A toy robot's face has to carry a 17 mm stick-on eye, centred 43 mm above the deck it stands on, and survive a thumb that pushes the eye rearward with 10 N. The deck is 2 mm thick, with openings 8 mm long and 1.8 mm wide centred 8 mm either side of the middle; two side walls, 2 mm thick and 34 mm apart inside, each have an open slot for it, 1.9 mm wide, from their top at 32 mm down to 20 mm. A brow of two 2 mm plies pushes in from the front at heights of 26 to 30 mm, the lower by a 5 mm tab centred 4 mm to the right and the upper by one 4 mm to the left, and with a battery box 0.5 mm behind the face, 50,000 are needed a year.

The slots ask for a 2 mm sheet, so this is card, cut on a steel-rule die. One plate makes the whole face, 34 mm wide to fit between the walls. An arch of 20.5 mm rises round the eye and leaves a 1.75 mm border.

Feet alone would leave the push on a 43 mm lever. So two ears, 12 mm tall, reach 2 mm out into the walls' slots and lean on them just below the eye.

The brow's openings weaken the plate there. They lie only 0.2 mm apart in height, so a fold can run through both and leaves 38 - 2 x 5 = 28 mm of board. If the ears bore only below them, the moment would be 10 x 17 = 170 N mm on that width, or 6 x 170 / (28 x 2²) = 9.1 MPa. That is to be tested on the chosen card. Sticking the eye on with the plate flat on a table avoids most of it.

The two 8 mm feet are 2 mm long, flush with the deck's underside, and taper at the tip to find their openings.

CAD program (FreeCAD, mm):

```python
"""Eye plate. The whole face, from the deck to the arch. Its ears lean on both sides just under the eye, and pass a thumb's push on to them."""

import FreeCAD as App
import Part
from FreeCAD import Vector

BOARD = 2
GRIP = 0.2
SLOT = BOARD - GRIP
LEAD_IN = 0.8  # at the tip of each foot and the plate's lower corners
TAB = 8
WEB_LEAST = 3  # of board beside a slot
HEAD_W, HEAD_H = 34, 32
SHOULDER_H, SHOULDER_R = 43, 3
ARCH_D = 20.5
BROW_H, BROW_T = 26, 2 * BOARD
EAR_H, BROW_TAB = 12, 5
BROW_TAB_X = (BROW_TAB + WEB_LEAST) / 2
FRONT_TAB_X = 8


def tab(width, length=BOARD):
    """A tab with a tapered tip; its root is at the origin and it points along -y."""
    half = width / 2
    side = [(half, 0), (half, LEAD_IN - length), (half - LEAD_IN, -length)]
    points = [Vector(-x, y, 0) for x, y in side] + [Vector(x, y, 0) for x, y in reversed(side)]
    return Part.Face(Part.makePolygon(points + points[:1]))


foot = tab(TAB).extrude(Vector(0, 0, BOARD))

head = Part.makeBox(HEAD_W, SHOULDER_H, BOARD, Vector(-HEAD_W / 2, 0, 0))
upright = [e for e in head.Edges if abs(e.CenterOfMass.z - BOARD / 2) < 1e-6]
head = head.makeFillet(SHOULDER_R, [e for e in upright if e.CenterOfMass.y > SHOULDER_H / 2])
lower_corners = [
    e for e in head.Edges
    if abs(e.CenterOfMass.z - BOARD / 2) < 1e-6 and abs(e.CenterOfMass.y) < 1e-6
]
head = head.makeChamfer(LEAD_IN, lower_corners)

arch = Part.makeCylinder(ARCH_D / 2, BOARD, Vector(0, SHOULDER_H, 0), Vector(0, 0, 1), 180)
ears = Part.makeBox(HEAD_W + 2 * BOARD, EAR_H, BOARD, Vector(-HEAD_W / 2 - BOARD, HEAD_H - EAR_H, 0))
feet = [foot.translated(Vector(x, 0, 0)) for x in (-FRONT_TAB_X, FRONT_TAB_X)]
plate = head.multiFuse([arch, ears] + feet).removeSplitter()

# a slot for each ply of the brow
for x, y in ((BROW_TAB_X, BROW_H + BOARD / 2), (-BROW_TAB_X, BROW_H + BROW_T - BOARD / 2)):
    plate = plate.cut(Part.makeBox(BROW_TAB, SLOT, BOARD, Vector(x - BROW_TAB / 2, y - SLOT / 2, 0)))

result = plate
Part.show(result)
```
